- Datum: the flat face of the piston land that backs the seal; plus is toward the fluid.
- Piston: groove 5.5 mm wide on a 12.5 mm neck, closed at +5.5 mm by a 17.5 mm flange. The seal goes on over that flange. The land is 19 mm across.
- Bore: honed, 19.05 mm, with no holes in the swept length of 31 mm.
- Job: keep brake fluid behind the piston of a car's clutch slave cylinder, both at rest and at 5 MPa, with 10 MPa once as proof.
- Drag at rest must be low, since a spring of only 10 to 20 N moves the piston.
- DOT 3 or 4 fluid, -30 to 100 °C, 500,000 strokes.
- Quantity: 50,000 a year.

EPDM stands up to DOT 3 and 4 fluid and stretches over the flange, 45% at the 12.1 mm inner lip. A cup suits the two pressure states: thin lips seal lightly at rest, and fluid spreads them harder as pressure rises.

The outer lip is moulded at 20 mm, 0.95 mm over the bore. The inner lip is 0.4 mm under the neck. Both are about 1 mm thick at their sealing edges and rise from a 2.2 mm web, with rounded roots. The heel is 18.8 mm across, so it clears the bore at rest while the land backs it under pressure. At 5 mm high, the cup has 0.5 mm of play in its groove.

It is compression moulded with the parting at the lips' end face. The sealing edges lie 0.4 mm behind that face, so flash stays off bore and neck.

The part in CadQuery (millimetres):

```python
"""Cup seal. Heel at z = 0, lips toward +z."""

import cadquery as cq

NECK_D = 12.5
CUP_H, CUP_WEB, CUP_LIP, CUP_LIP_ROOT = 5, 2.2, 0.9, 1.1
CUP_BORE_D, CUP_HEEL_D, CUP_LIP_D = 12.1, 18.8, 20

neck, heel, bore, lip = NECK_D / 2, CUP_HEEL_D / 2, CUP_BORE_D / 2, CUP_LIP_D / 2
cup = (
    cq.Workplane("XZ")
    .polyline([(neck, 0), (heel, 0), (heel, CUP_WEB - 0.7), (lip, CUP_H - 0.4), (lip - 0.3, CUP_H), (lip - CUP_LIP, CUP_H),
               (heel - CUP_LIP_ROOT, CUP_WEB), (neck + CUP_LIP_ROOT, CUP_WEB), (bore + CUP_LIP, CUP_H),
               (bore + 0.3, CUP_H), (bore, CUP_H - 0.4)])
    .close()
    .revolve(360, (0, 0, 0), (0, 1, 0))
    .edges("%CIRCLE")
    .filter(lambda e: abs(e.Center().z - CUP_WEB) < 0.01)
    .fillet(0.4)
)

result = cup
```
